Between each clamp of a tube-shaped soil scanner and the aluminium bracket beneath it there is a gap. This part fills it, and guards the bracket's outer end against vine shoots.

- Datum: the middle of the clamp's two M8 bolts, on the bracket's top face; x points outward.
- The bolts are 46 mm either side, in the direction of travel.
- The clamp's flat foot is 6 mm above the bracket, 30 mm wide in x and 138 mm long.
- The bracket is 5 mm thick and ends at x = 35 mm. Shoots must not catch behind that end.
- Each clamp presses with 132 N in bumps, and its bolts clamp through the part.
- It stays outdoors, bare to rain and mud.
- Two per vehicle, 80 a year.

The gap sets the thickness: one layer of 6 mm sheet, with no loose packing. The bolts put it under pressure only, so strength is no issue. Aluminium 5052 suits the aluminium bracket, as it avoids a corroding pair of metals, and it stands the weather bare.

It is cut by laser and bent once on a 9 mm inner radius, one and a half times the thickness. The level part is 156 mm long and so stands 9 mm past the clamp's foot at each end. It has two 9 mm holes for the bolts.

Outside, a lip turns down past the bracket's end, with a 10 mm gap, and reaches 48 mm below the bracket's top face. Its lower corners are cut off at a slant, so that shoots slide along it.

The model, in FreeCAD:

```python
"""Scanner foot."""

import math

import FreeCAD as App
import Part
from FreeCAD import Vector

CLEAR = {3: 3.4, 4: 4.5, 5: 5.5, 6: 6.6, 8: 9, 10: 11, 12: 13.5}
SCANNER_Z = 820
CLAMP_FOOT = 72
CLAMP_BOLTS = (-46, 46)
CARRIER_Z = (395, 742)

thick = SCANNER_Z - CLAMP_FOOT - CARRIER_Z[1]
x0, x1 = -36, 48 + thick / 2
y0, y1 = -78, 78
bottom = -48
inner = 9
outer = inner + thick

# Bent sheet, drawn as its section at y0
cx, cz = x1 - outer, thick - outer  # the centre of the bend


def bend(radius, start, end):
    """Quarter arc around the centre of the bend."""
    d = radius * math.sqrt(0.5)
    return Part.Arc(start, Vector(cx + d, y0, cz + d), end).toShape()


a = Vector(x0, y0, 0)
b = Vector(cx, y0, 0)
c = Vector(cx + inner, y0, cz)
d = Vector(cx + inner, y0, bottom)
e = Vector(x1, y0, bottom)
f = Vector(x1, y0, cz)
g = Vector(cx, y0, thick)
h = Vector(x0, y0, thick)
section = Part.Wire([
    Part.makeLine(a, b),
    bend(inner, b, c),
    Part.makeLine(c, d),
    Part.makeLine(d, e),
    Part.makeLine(e, f),
    bend(outer, f, g),
    Part.makeLine(g, h),
    Part.makeLine(h, a),
])
part = Part.Face(section).extrude(Vector(0, y1 - y0, 0))

# Slanted lower corners of the flange
for s in (1, -1):
    corner = Part.makePolygon([
        Vector(0, s * 30, -48),
        Vector(0, s * 78, -30),
        Vector(0, s * 126, -12),
        Vector(0, s * 126, -66),
        Vector(0, s * -18, -66),
        Vector(0, s * 30, -48),
    ])
    part = part.cut(Part.Face(corner).extrude(Vector(70, 0, 0)))

# Clamp bolt holes
for y in CLAMP_BOLTS:
    part = part.cut(Part.makeCylinder(CLEAR[8] / 2, thick + 2, Vector(0, y, -1)))

result = part.removeSplitter()
Part.show(result)
```
